An air cylinder pushes a dosing lever down, and the presser is the foot on its rod. Datum: the underside of the washer on the rod's end, with the rod fully up.

The rod is 12 mm across, 11 at its chamfered end, doesn't turn, and has an M8 thread 14 deep in its end. The washer is 8.4 x 16 x 1.6. A fixed bracket lies 2 mm above the datum. The rod travels 25 mm and pushes with up to 880 N (7 bar on a 40 mm piston, return spring not counted).

The lever's flat pad is 30 mm across and may sit 5 mm off the rod's line in any direction. At rest its top is 25 mm below the datum, and it has to go down to 40. There must be some air between foot and lever when the rod is up. Nearest neighbour sideways: 38 mm from the rod's axis. Dusty air; 150 needed a year.

Height follows from the travel. At 20 mm the foot rests 5 mm above the lever and reaches 45 mm below the datum, 5 mm more than needed.

A pad of 30 mm that wanders 5 mm each way needs 40 mm, so I make the foot 46 square with 4 mm corners. It stays inside the 38 mm of side room, and as the rod doesn't turn, square is fine. It is milled from flat 6061 bar in two set-ups.

One M8 x 25 screw holds it from below through a 9 mm hole. Its head sinks into a seat 15 across and 9 deep and stays 1 mm under the face, so the lever's pad bridges it. That leaves 11 mm of metal under the head and 12.4 mm of thread in the rod.

The washer is needed: at 10 kN of screw force the bare rod end would press on 31 mm2 with 320 MPa and sink in. With the washer it is about 73.

The part in CadQuery (millimetres):

```python
"""Presser. z = 0 is its underside; the brief's datum is its top, at z = 20."""

import cadquery as cq

CLEAR = {3: 3.4, 4: 4.5, 5: 5.5, 6: 6.6, 8: 9}
PRESSER, PRESSER_R, PRESSER_SEAT = (46, 46, 20), 4, (15, 9)


presser = (
    cq.Workplane("XY")
    .box(*PRESSER, centered=(True, True, False))
    .edges("|Z")
    .fillet(PRESSER_R)
    .faces("<Z")
    .workplane(origin=(0, 0, 0))
    .cboreHole(CLEAR[8], *PRESSER_SEAT)
)

result = presser
```
